When a combat robot's hammer misses, a buffer on its arm lands on a steel pad near the end of the hull. The pad's outer edge needs support from the frame below. Two supports a year, one at each end.

- Datum: the top face of the frame's end rail, on the centreline.
- The pad's underside is 11 mm above it. The pad is 130 mm wide and of weldable steel, as is the rail.
- The upright legs of two lengthwise edgings stand 174 mm apart, inner face to inner face.
- At the front, a trim strip leaves 9.5 mm of the rail's width free.
- The rail is a 20 x 3 mm angle of S235, with its upright leg at the hull's end. The pad's outer edge lies 11 mm inside the rail's outer face at the front, and 2 mm beyond it at the rear.
- Design load: 15 kN downwards, in the worst case over only the buffer's 50 mm width.
- The space is closed by a cover afterwards, so nothing here can be retightened.

This is a strut in pure compression, so a plain bar will do. The height is the 11 mm gap and the length is the 174 mm between the edgings, which leaves the thickness to choose.

I take 5 mm. If the whole 15 kN comes down over the buffer's 50 mm, the stress is 15,000 / (50 × 5) = 60 MPa, against a yield of 235 MPa. At 11 mm high and 5 mm thick it is too stocky to buckle. It also leaves 15 mm of the rail's width free behind it for the weld bead.

At both ends the bar stands flush with the rail's outer face, over the upright leg. A front bar flush with the pad's edge in the brief stands on the rail's flat leg instead, with its middle 10.5 mm from the upright one. Even if all 174 mm share the load, that 3 mm leg sees 15,000 × 10.5 / (174 × 3² / 6) = 603 MPa, 2.6 times its yield. Over the upright leg, 3 of the bar's 5 mm bear on it, and the stress there is 15,000 / (50 × 3) = 100 MPa.

So I ask the pad's designer to let the front pad reach 11 mm further out, to the rail's outer face. That makes it 51 mm long instead of 40, with its inner edge and its screw holes where they are. I ask the trim's designer to leave the trim out, as bar and pad take its place and close the front. The front bar is welded in only with that longer pad. The bar itself is the same at both ends.

The bar is 12 x 5 mm mild steel flat, as 11 mm is not a stock width. It is milled down to 11 mm, sawn to length and welded to rail and pad. It has no holes, because no screw could be reached under the cover.

CAD program (build123d, mm):

```python
"""End bar."""

from build123d import *

LEG_T = 3
SPINE_Y = 90
EDGING_H = 17
PAD_T = 6
END_BAR_W, END_BAR_H = 5, EDGING_H - PAD_T
UP, DOWN = (Align.CENTER, Align.CENTER, Align.MIN), (Align.CENTER, Align.CENTER, Align.MAX)


def bores(d, depth, places):
    with Locations(*places):
        Cylinder(d / 2, depth, align=DOWN, mode=Mode.SUBTRACT)


length = 2 * (SPINE_Y - LEG_T)
width = END_BAR_W
thickness = END_BAR_H
d = 0
places = ()

with BuildPart() as bar:
    Box(length, width, thickness, align=UP)
    if places:
        bores(d, thickness, [(x, y, thickness) for x, y in places])

result = bar.part
```
